At the mouth of our vacuum evaporation furnace, three loose ceramic pieces lie on a flat metal seat: a crucible lip, a baffle and a cap brim. I need the retainer that keeps them there.

Take the seat as datum. The stack is 57 mm across and 2.4 mm high. The cap's dome, 37 mm across, rises from the middle and must stay clear. Eight tantalum tabs, 0.61 mm thick and evenly spaced, stand round the stack with their inner faces 29.2 mm from the axis. Each has two 0.7 mm holes side by side, 1.6 mm apart, with centres 2.15 mm above the seat.

A spring pushes the stack outward with 1.1 N. If the loaded cell is tipped mouth down, weight adds up to 2.2 N. The retainer must take up small differences in stack height.

It works at 1e-10 mbar beside a furnace whose heater reaches 1,000 °C at work and 1,300 °C when outgassing. It has to come off at every recharge without strain on the ceramic, and may be used only once. New cells take 60 a year.

A single wire laced round all eight tabs suits this job: it follows the stack's real height, and once cut and drawn out it frees all three pieces. Annealed tantalum stands the heat and vacuum, and is soft enough to bend by hand on a jig as it is threaded.

The wire is 0.3 mm thick, so it passes the 0.7 mm holes easily. It runs straight over the brim from tab to tab, about 27 mm from the axis at mid-span, well outside the dome. At each tab it goes out through one hole and back through the other.

As bent on the jig, it dips 20° between the brim's edge and the tab and bears on the top of the holes. Pulling it tight therefore draws the stack down; a level wire would have no downward pull. But nothing holds its sideways bend at the brim's edge, so a tight wire runs straight from hole to hole. Its drop of 0.2 mm is then spread over some 2.2 mm, and the dip can fall to about 5°. Sixteen sloping strands share 3.3 N: 3.3 / (16 × sin 5°) = 2.4 N each, or 2.4 / 0.071 = 34 MPa. Annealed tantalum yields at some 140 MPa when cold, so the wire still holds if the cell is tipped then. Hot, the mouth must stay up or the melt runs out, so the wire has at most the spring's 1.1 N to hold: 1.1 / (16 × sin 5°) = 0.8 N a strand, or 11 MPa. At 1,000 °C tantalum still yields at some 35 MPa, and the wire, out at the mouth, stays cooler than the heater.

The ends meet in the middle of one span and stand up 3 mm, where they are twisted together and can be reached for cutting.

The part in FreeCAD (millimetres):

```python
"""Tie wire. z = 0 is the middle of the wire where it lies on the brim, 2.55 mm above the seat."""

from math import radians, sin, tan

import FreeCAD as App
import Part
from FreeCAD import Vector

PLAY = 0.05
SHEET = 0.61
TABS = 8
TAB_R = 29.2
LIP_D = 57
TIE_D = 0.3
TIE_PITCH = 1.6
TIE_BEND = 0.35
TIE_DIP, TWIST_L = 20, 3
TIE_KNEE = (LIP_D + TIE_D) / 2


def fillet_polyline(points, radius):
    """A wire through the points, with an arc of the given radius at each inner corner."""
    edges = []
    start = points[0]
    for before, corner, after in zip(points, points[1:], points[2:]):
        u = (before - corner).normalize()
        v = (after - corner).normalize()
        half_angle = u.getAngle(v) / 2
        setback = radius / tan(half_angle)
        arc_start, arc_end = corner + u * setback, corner + v * setback
        arc_mid = corner + (u + v).normalize() * (radius / sin(half_angle) - radius)
        edges.append(Part.LineSegment(start, arc_start).toShape())
        edges.append(Part.Arc(arc_start, arc_mid, arc_end).toShape())
        start = arc_end
    edges.append(Part.LineSegment(start, points[-1]).toShape())
    return Part.Wire(edges)


def tie_path():
    """Across the cap's brim from tab to tab; at each, down and out by one hole and back by the other."""
    back, half = TAB_R + SHEET + TIE_D / 2, TIE_PITCH / 2
    low = (TIE_KNEE - back) * tan(radians(TIE_DIP))
    loop = [Vector(TIE_KNEE, -half, 0), Vector(back, -half, low), Vector(back, half, low), Vector(TIE_KNEE, half, 0)]
    lacing = [
        App.Rotation(Vector(0, 0, 1), 360 * (i + 0.5) / TABS).multVec(corner)
        for i in range(TABS)
        for corner in loop
    ]
    # Both ends rise in the middle of a span and are twisted together; the twist is drawn straight
    first, last = [Vector(lacing[0].x + side * (TIE_D / 2 + PLAY), 0, 0) for side in (1, -1)]
    rise = Vector(0, 0, TWIST_L)
    return fillet_polyline([first + rise, first, *lacing, last, last + rise], TIE_BEND)


path = tie_path()
start = path.OrderedVertexes[0].Point
profile = Part.Wire(Part.Circle(start, Vector(0, 0, -1), TIE_D / 2).toShape())

result = path.makePipeShell([profile], True, False)
Part.show(result)
```
